The outer body of a 14 kg mower covers its sealed chassis and carries what the owner sees. Measure x from the centreline, y rearward from the front axle, z from the ground. It rests on the chassis lid, z 195, at (±98, 17), (±136.5, 104), (±102, 400) and (±35, 509.5). On top sit an antenna base 141 mm across at (0, 131), z 228, with its lead at y 186; a key panel up to 172 mm wide from y 212 to 364, z 226.5; and a camera hood held at (±60, 21), z 210. Side trims are held at (±118, −46), z 156 and (±123, −2), z 183, charging contacts, which come through at (±58, −142), at x −47, −29, 69 and 87, y −126, z 130, and rain pins at (±10, 376), z 248. A separate band covers nose and arches, outside x 190 beside the wheels. It is screwed on from below at (±35, −152), z 113; (±179, −45), z 201; (±179, 18), z 224; and (±180, 72), z 209. Four screws hold the antenna base, 58 mm from its middle on the diagonals, and six the panel, at (±70, 222), (±70, 291) and (±62, 329). People lift the whole mower by this body, 137 N. Sun, frost and hose; 20,000 a year.

Years of sun rule the material: ASA keeps its toughness outdoors and takes paint. A part this large and curved, at this volume, is injection moulded, with one pull upward. The skirt leans out by about 2.3 degrees as it falls, which is its draft.

The skin is 3 mm thick, the floor of the panel's seat and the walls of the trims' recesses 2.5 mm. Eight bosses, 8.4 mm at their tips, hang down to the lid and take screws from below, so no screw shows. Lifting loads each with 137 / 8 = 17 N on average.

Antenna base and panel lie in shallow seats, which locate them. The antenna's lead must pass the shell, and a closed seat would stop it. So a hole of 18 mm, wide enough for the lead's plug, is drilled through the seat at (0, 186) after moulding; the sprue sits there and goes with it. The panel's seat opens by 108 × 128 mm for its board and stop mechanism. Under the hood an opening of 126 × 42 mm passes the camera's bracket and lead, and a scoop in front of it keeps the view clear.

Each side trim has its own closed recess. A gap of 0.4 mm along the seam lets the nose band fit without forcing.

CAD program (build123d, mm):

```python
"""Shell."""

import functools
import math
from build123d import *

def tan(degrees):
    return math.tan(math.radians(degrees))


def polar(r, degrees, x=0, y=0):
    return x + r * math.cos(math.radians(degrees)), y + r * math.sin(math.radians(degrees))


def ring_of(count, r, first=0, x=0, y=0):
    return [polar(r, first + 360 * k / count, x, y) for k in range(count)]


def both(half):
    """A symmetric outline from its right half."""
    return [*half, *((-p[0], *p[1:]) for p in half[::-1])]


def mirrored(points):
    return [(-p[0], *p[1:]) for p in points[::-1]]


def corners(w, h, x=0, y=0):
    return [(x + w / 2, y - h / 2), (x + w / 2, y + h / 2), (x - w / 2, y + h / 2), (x - w / 2, y - h / 2)]


SKIN_ROWS = [
    ((-167, 116), (66, -164, 117), (74, -163, 117), (172, -149, 130), (193, -136, 149), (226, -127, 84)),
    ((-138, 138), (73, -136, 137), (82, -135, 136), (181, -121, 148), (196, -126, 168), (226, -123, 130)),
    ((-105, 159), (81, -105, 158), (90, -105, 152), (166, -92, 158), (196, -109, 188), (225, -110, 168)),
    ((-70, 181), (88, -70, 180), (97, -70, 167), (140, -58, 169), (195, -85, 209), (225, -82, 202)),
    ((-32, 202), (93, -32, 199), (106, -32, 186), (136, -22, 187), (194, -54, 227), (224, -48, 222)),
    ((10, 218), (97, 10, 215), (114, 10, 205), (134, 16, 208), (193, -18, 238), (223, -14, 231)),
    ((55, 229), (100, 55, 226), (120, 55, 219), (140, 56, 223), (192, 20, 240), (223, 20, 231)),
    ((102, 235), (102, 102, 231), (123, 102, 223), (150, 96, 222), (193, 60, 229), (224, 57, 219)),
    ((152, 239), (103, 152, 234), (124, 152, 224), (158, 140, 212), (197, 100, 203), (224, 96, 190)),
    ((205, 243), (103, 205, 237), (123, 205, 225), (162, 192, 203), (205, 146, 172), (224, 142, 156)),
    ((262, 246), (102, 262, 239), (121, 262, 228), (164, 256, 198), (210, 220, 156), (223, 220, 139)),
    ((322, 248), (99, 322, 240), (118, 322, 229), (162, 320, 196), (207, 305, 152), (219, 305, 136)),
    ((388, 246), (92, 388, 238), (111, 388, 228), (156, 388, 196), (196, 386, 150), (208, 388, 134)),
    ((455, 239), (80, 455, 232), (98, 455, 222), (139, 455, 193), (175, 456, 149), (187, 460, 133)),
    ((512, 218), (66, 508, 212), (82, 506, 204), (116, 503, 182), (147, 502, 148), (157, 510, 132)),
    ((546, 168), (52, 543, 166), (64, 541, 164), (94, 535, 158), (117, 526, 147), (125, 537, 131)),  # the tail
]
NOSE_SHOULDER = ((-179, 84), (70, -176, 84), (79, -175, 84), (184, -153, 84), (226, -127, 84))
TAIL_SHOULDER = ((553, 140), (55, 551, 138), (68, 549, 137), (100, 544, 134), (125, 537, 131))
SKIN_FOOT, SKIRT_LEAN = 30, 0.04  # the skin runs down to this height, and leans out as it falls
WALL = 3
CORNER_R = WALL / 2
ROOT_R = 1
SEAM = [(0, -164), (70, -161), (128, -153), (166, -145), (183, -135), (189, -118), (189, -80), (188, -20), (188, 40), (190, 88)]  # between shell and surround
SEAM_GAP = 0.4
ARCH_R, ARCH_X = 119, 205
SKIRT_RIM = [(118, 50), (380, 50), (470, 62), (570, 80)]  # (y, z)
NOSE_RIM = [(64, 98), (78, 89.5), (125, 91), (170, 93.5), (205, 96), (260, 98)]  # (x, z)
SCOOP = [(-140, 54, 145), (-110, 59, 148), (-80, 63, 153), (-52, 67, 163), (-30, 69, 182)]  # (y, half width, floor)
HOOD_SCREWS = [(-60, 21), (60, 21)]
HOOD_PAD = 210
DOME_Y = 131
DOME_D = 141
DOME_SEAT = 228
DOME_SCREW_R = 58
ANTENNA_HOLE_Y, ANTENNA_HOLE_D = 55, 18  # from the antenna's middle; the lead's plug passes it
PANEL_PLAN, PANEL_SEAT = [(86, 212), (79, 300), (79, 364)], 226.5
PANEL_SCREWS = [(x, y) for x in (-70, 70) for y in (222, 291)] + [(-62, 329), (62, 329)]
HEIGHT = 259
VENT_PLAN = [(100, -72, 3), (131, -60, 14), (135, -30, 30), (131, 36, 4), (119, 38, 3), (110, -18, 60)]
VENT_FLOOR = Plane((118, -18, 186), (1, 0, 0), (0, -0.47, 1))
VENT_SCREWS = [(118, -46, 156), (123, -2, 183)]  # (x, y, seat)
CONTACT_X = 58
CONTACT_Y = -142
CONTACT_FOOT = (-126, 130)
CONTACT_SCREWS = (11, 29)
RAIN_Y, RAIN_Z, RAIN_XS = 376, 248, (-10, 10)
SURROUND_TABS = [(35, -152, 113), (179, -45, 201), (179, 18, 224), (180, 72, 209)]  # (x, y, seat)
VENT_GATE, GATE_WELL = 2.2, (3, 0.8)  # a vent's gate lies so far behind its lower screw, over a well of this diameter and depth in the shell
PILOT = 3.35
SMALL_PILOT = 2.3
SMALL_CLEAR = 3.3
WHEEL_D = 214
AXLE_Z = WHEEL_D / 2
RIM_Z = 192
LID_T = 3
BODY_SCREWS = both([(98, 17), (136.5, 104), (102, 400), (35, 509.5)])
FRONT = Plane.XZ  # drawn as seen from the nose: x, height, and forward
SIDE = Plane.YZ  # drawn as seen from +x: y, height, and outward
CUT = Mode.SUBTRACT


def outline(points, r=0, inset=0, z=0):
    """A closed counter-clockwise outline with round corners (a point's third number, or r), drawn in by inset."""
    bends = []
    for k, point in enumerate(points):
        before, here, after = (Vector(p[0], p[1], z) for p in (points[k - 1], point, points[(k + 1) % len(points)]))
        come, go = (here - before).normalized(), (after - here).normalized()
        turn = math.atan2(come.cross(go).Z, come.dot(go))
        inward = Vector(-come.Y - go.Y, come.X + go.X).normalized()
        here += inward * inset / math.cos(turn / 2)
        radius = point[2] if len(point) > 2 else r
        radius = max(radius - math.copysign(1, turn) * inset, 0.3) if radius else 0
        run = radius * abs(math.tan(turn / 2))
        bends.append((here - come * run, here + inward * math.copysign(radius, turn) * (1 / math.cos(turn / 2) - 1), here + go * run))
    edges = []
    for (start, middle, end), following in zip(bends, bends[1:] + bends[:1]):
        edges += [Edge.make_three_point_arc(start, middle, end)] if (end - start).length > 1e-6 else []
        edges.append(Edge.make_line(end, following[0]))
    return Wire(edges)


def prism(points, r, root, tip, inset=0, draft=1, on=Plane.XY):
    """An outline raised from root to tip; it narrows toward the tip by the draft."""
    return on * Solid.make_loft([outline(points, r, inset, root), outline(points, r, inset + abs(tip - root) * tan(draft), tip)], True)


def post(x, y, d, root, tip, draft=0.7, on=Plane.XY):
    """A round boss or bore of diameter d at its tip, wider toward its root by the draft."""
    base, high = Plane((x, y, root), z_dir=(0, 0, tip - root)), abs(tip - root)
    return on * (Solid.make_cone(d / 2 + high * tan(draft), d / 2, high, base) if draft else Solid.make_cylinder(d / 2, high, base))


def hole(x, y, d, start, end, on=Plane.XY):
    return post(x, y, d, start, end, 0, on)


def pilot(x, y, d, mouth, end, on=Plane.XY):
    """The drafted hole for a thread-forming screw, of diameter d at its mouth."""
    return post(x, y, d - 2 * abs(end - mouth) * tan(0.7), mouth, end, 0.7, on)


def beyond(plane, offset=0):
    """All that lies on the upper side of a plane."""
    return plane * Solid.make_box(1600, 1600, 800, Plane((-800, -800, offset)))


def lying(edges, height, on=Plane.XY):
    """Those of the edges that lie in a plane at that height."""
    return [e for e in edges if all(abs((e @ t - on.origin).dot(on.z_dir) - height) < 0.01 for t in (0, 0.3, 1))]


def rounded(solid, radius, height, on=Plane.XY):
    """The solid with its edges at that height rounded."""
    return solid.fillet(radius, lying(solid.edges(), height, on))


def blend(a, b, share):
    return a + (b - a) * share


def across(row):
    """The control points of one row, from the left ridge over the spine to the right ridge."""
    (y, z), *rest = row[:5]
    edge, foot, valley, ridge = map(Vector, rest)
    crown = Vector(edge.X * 0.4, blend(edge.Y, y, 1.33), blend(edge.Z, z, 1.33))
    right = [crown, edge, foot, blend(foot, valley, 0.7), valley, blend(valley, ridge, 0.2), ridge]
    return [Vector(-p.X, p.Y, p.Z) for p in right[::-1]] + right


def skirt(shoulder, way):
    """Where the skirt that hangs from a shoulder point ends."""
    return Vector(shoulder.X, shoulder.Y, SKIN_FOOT) + way.normalized() * SKIRT_LEAN * (shoulder.Z - SKIN_FOOT)


@functools.cache
def skin_net():
    """The rows with one more between each two, and the bands that close nose and tail."""
    keys = []
    for k, row in enumerate(SKIN_ROWS):
        shoulder = Vector(row[5])
        base = skirt(shoulder, Vector(1, -1 if k == 0 else max(0, k - 12) * 0.6, 0))
        keys.append([Vector(-p.X, p.Y, p.Z) for p in (base, shoulder)] + across(row) + [shoulder, base])
    keys = [[a * 3 - b * 3 + c for a, b, c in zip(*keys[:3])], *keys, [a * 3 - b * 3 + c for a, b, c in zip(*keys[:-4:-1])]]
    rows = []
    for a, b, c, d in zip(keys, keys[1:], keys[2:], keys[3:]):
        rows += [b, [((q + r) * 9 - p - s) / 16 for p, q, r, s in zip(a, b, c, d)]]
    rows.append(keys[-2])
    ends = []
    for row, line, way in ((rows[0], NOSE_SHOULDER, -1), (rows[-1], TAIL_SHOULDER, 1)):
        shoulder = [row[1], *across(line)[1:-1], row[-2]]
        base = [row[0], *(skirt(p, Vector(p.X / 250, way, 0)) for p in shoulder[1:-1]), row[-1]]
        ends.append([row[2:-2], shoulder, base])
    return ends[0][::-1], rows, ends[1]


@functools.cache
def skin_normals():
    """For each point of the net, the step that moves all faces round it one millimetre inward."""
    normals = {}
    for grid in skin_net():
        for front, back in zip(grid, grid[1:]):
            for a, b, c, d in zip(front, front[1:], back[1:], back):
                for corner, after, before in ((a, b, d), (b, c, a), (c, d, b), (d, a, c)):
                    normals.setdefault(id(corner), []).append((before - corner).cross(after - corner).normalized())
    steps = {}
    for point, around in normals.items():
        step = sum(around, Vector()).normalized()
        for _ in range(12):
            step += sum((n * (1 - n.dot(step)) for n in around), Vector()) / len(around)
        steps[point] = step
    return steps


def skin_edges(points):
    """One curve for each strip of the skin."""
    if len(points) == 18:
        return [Edge.make_line(*points[0:2]), Edge.make_line(*points[1:3]), *skin_edges(points[2:-2]), Edge.make_line(*points[-3:-1]), Edge.make_line(*points[-2:])]
    flank = lambda five: Edge.make_bspline(five, [0, 0, 0, 0, 0.5, 1, 1, 1, 1], 3)
    return [flank(points[0:5]), Edge.make_line(*points[4:6]), Edge.make_bezier(*points[5:9]), Edge.make_line(*points[8:10]), flank(points[9:14])]


@functools.cache
def skin(depth=0.0):
    """The whole outer body as one solid, or what lies that deep under its surface."""
    def sunk(point):
        moved = point + skin_normals()[id(point)] * depth
        return moved if point.Z > SKIN_FOOT + 1 else Vector(moved.X, moved.Y, SKIN_FOOT - depth)
    nose, rows, tail = ([Wire(skin_edges([sunk(p) for p in row])) for row in grid] for grid in skin_net())
    faces = [*Shell.make_loft(nose, True).faces(), *Shell.make_loft(rows).faces(), *Shell.make_loft(tail, True).faces()]
    sole = [e for f in faces for e in f.edges() if max((e @ t).Z for t in (0, 0.5, 1)) < SKIN_FOOT - depth + 0.01]
    return Solid(Shell([*faces, Face(Wire(sole))])).fix()


@functools.cache
def scoop(grown=0.0):
    """The hollow under the camera."""
    wires = []
    for k, (y, half, floor) in enumerate(SCOOP):
        a, b = SCOOP[max(k - 1, 0)], SCOOP[min(k + 1, len(SCOOP) - 1)]
        low = floor - grown * math.hypot(1, (b[2] - a[2]) / (b[0] - a[0]))
        points = both([(half + grown, low, 8 + grown), (half + grown + (240 - low) * tan(6), 240, 0)])
        wires.append(FRONT * outline(points, z=-y - (grown if k == len(SCOOP) - 1 else 0)))
    return Solid.make_loft(wires)


def seam_outline(grown, z):
    path = [Vector(x, y, z) for x, y in mirrored(SEAM[1:]) + SEAM]
    ways = [(b - a).normalized() for a, b in zip(path[:1] + path, path[1:] + path[-1:])]
    even = [sum((b - a).length for a, b in zip(path[:k], path[1:])) for k in range(len(path))]
    path = [p + Vector(-w.Y, w.X) * grown for p, w in zip(path, ways)]
    end = SEAM[-1][1] + grown
    path[0], path[-1] = Vector(path[0].X, end, z), Vector(path[-1].X, end, z)
    round_it = Wire.make_polygon([path[-1], (300, end, z), (300, -260, z), (-300, -260, z), (-300, end, z), path[0]], close=False)
    return Wire([Edge.make_spline(path, parameters=even), *round_it.edges()])


@functools.cache
def surround_zone(grown=0.0):
    """All that lies outside the seam: the band round the nose and over both arches. The seam leans by the draft."""
    return Solid.make_loft([seam_outline(grown + (200 - z) * tan(0.7), z) for z in (20, 280)], True)


@functools.cache
def under_rim(raised=0.0):
    """What is cut away below the skirt, the wheel arches and the nose."""
    with BuildPart() as under:
        rim = [(-260, SKIRT_RIM[0][1] + raised), *((y, z + raised) for y, z in SKIRT_RIM[1:]), (640, SKIRT_RIM[-1][1] + raised)]
        add(prism([(-260, -20), (640, -20), *rim[::-1]], 0, -320, 320, draft=0, on=SIDE))
        nose = both([(320, -20), (320, NOSE_RIM[-1][1] + raised), *((x, z + raised) for x, z in NOSE_RIM[-2::-1])])
        add(prism(nose, 0, 100, 260, draft=0, on=FRONT))
        r = ARCH_R + raised
        front, back = (Vector(*polar(r, a, 0, AXLE_Z)) for a in (177, 3))
        flare = Vector(back.Y * tan(3), -back.Y)
        arch = Wire([Edge.make_three_point_arc(back, (0, AXLE_Z + r), front), *Wire.make_polygon([front, front + Vector(-flare.X, flare.Y), back + flare, back], close=False).edges()])
        for x in (ARCH_X, -320):
            extrude(SIDE.offset(x) * Face(arch), 320 - ARCH_X, (1, 0, 0))
    return under.part


def ceiling(x, y):
    """The height of the shell's inner face."""
    return max(point.Z for point, _ in skin(WALL).find_intersection_points(Axis((x, y, 100), (0, 0, 1))))


def vent_pocket(side, inset, floor):
    plan = VENT_PLAN if side > 0 else mirrored(VENT_PLAN)
    return prism(plan, 0, 240, 150, inset - 0.5, 0.8) & beyond(VENT_FLOOR, floor)


def contact_plug(x, inset=0.0):
    return prism(corners(12, 30, x, CONTACT_Y), 4, 100, 170, inset, 0)


@functools.cache
def make_shell():
    sockets = [(x, y, HOOD_PAD) for x, y in HOOD_SCREWS] + [(s * x, y, z) for s in (-1, 1) for x, y, z in VENT_SCREWS]
    bosses = [(s * x, y, z) for s in (-1, 1) for x, y, z in SURROUND_TABS] + [(s * CONTACT_X + x, *CONTACT_FOOT) for s in (-1, 1) for x in CONTACT_SCREWS]
    with BuildPart() as room:
        add(skin(WALL))
        spine = room.faces().sort_by_distance((0, DOME_Y, HEIGHT))[0]
        add([scoop(WALL), rounded(post(0, DOME_Y, DOME_D + 6, 270, DOME_SEAT - WALL, 1), 2, DOME_SEAT - WALL), rounded(prism(both(PANEL_PLAN), 8, PANEL_SEAT - 2.5, 270, -2.4, -1), WALL, PANEL_SEAT - 2.5)], mode=CUT)
        fillet([e for e in room.edges(Select.NEW) if spine.distance_to(e @ 0.5) < 0.01], CORNER_R)
        add([vent_pocket(s, -2.8, -4.9) for s in (-1, 1)], mode=CUT)
        add([post(x, y, 12.5, z + 22, z - 2.5) for x, y, z in sockets] + [post(x, y, 6.4, z + 32, z) for x, y, z in bosses], mode=CUT)
        add([post(x, y, 8.4, 260, RIM_Z + LID_T) for x, y in BODY_SCREWS] + [post(x, RAIN_Y, 8, 260, RAIN_Z - 8) for x in RAIN_XS], mode=CUT)
    with BuildPart() as shell:
        add(skin())
        add(prism(corners(34, 14, 0, RAIN_Y), 6, RAIN_Z, RAIN_Z - 4, 0, -10))
        add(scoop(), mode=CUT)
        add(room.part, mode=CUT)
        add(surround_zone(SEAM_GAP), mode=CUT)
        add(under_rim(), mode=CUT)
        add([rounded(post(0, DOME_Y, DOME_D + 0.8, 270, DOME_SEAT, 1), ROOT_R, DOME_SEAT), rounded(prism(both(PANEL_PLAN), 8, PANEL_SEAT, 270, 0, -1), CORNER_R, PANEL_SEAT)], mode=CUT)
        add(prism(corners(126, 42, 0, -13), 6, 150, 250, 0, -0.6), mode=CUT)
        add([rounded(vent_pocket(s, -0.3, -2.4), ROOT_R, -2.4, VENT_FLOOR) for s in (-1, 1)] + [contact_plug(s * CONTACT_X, -0.2) for s in (-1, 1)], mode=CUT)
        add([post(x, y, 8, z + 22, z) for x, y, z in sockets], mode=CUT)
        add([post(s * x, y + VENT_GATE, GATE_WELL[0], z, z - GATE_WELL[1], 5) for s in (-1, 1) for x, y, z in VENT_SCREWS[:1]], mode=CUT)
        through = [hole(x, y, SMALL_CLEAR, z - 3, z + 1) for x, y, z in sockets] + [pilot(x, RAIN_Y, 4.3, RAIN_Z + 1, RAIN_Z - 9) for x in RAIN_XS]
        through += [hole(x, y, SMALL_CLEAR, 215, 235) for x, y in PANEL_SCREWS + ring_of(4, DOME_SCREW_R, 45, 0, DOME_Y)]
        through += [prism(corners(108, 128, 0, 285), 8, 215, 230, 0, 0)]
        through += [hole(0, DOME_Y + ANTENNA_HOLE_Y, ANTENNA_HOLE_D, 215, 235)]  # drilled after moulding; the sprue goes with it
        blind = [pilot(x, y, SMALL_PILOT, z, ceiling(x, y)) for x, y, z in bosses] + [pilot(x, y, PILOT, RIM_Z + LID_T, ceiling(x, y)) for x, y in BODY_SCREWS]
        add(through + blind, mode=CUT)
    return shell.part


result = make_shell()
```
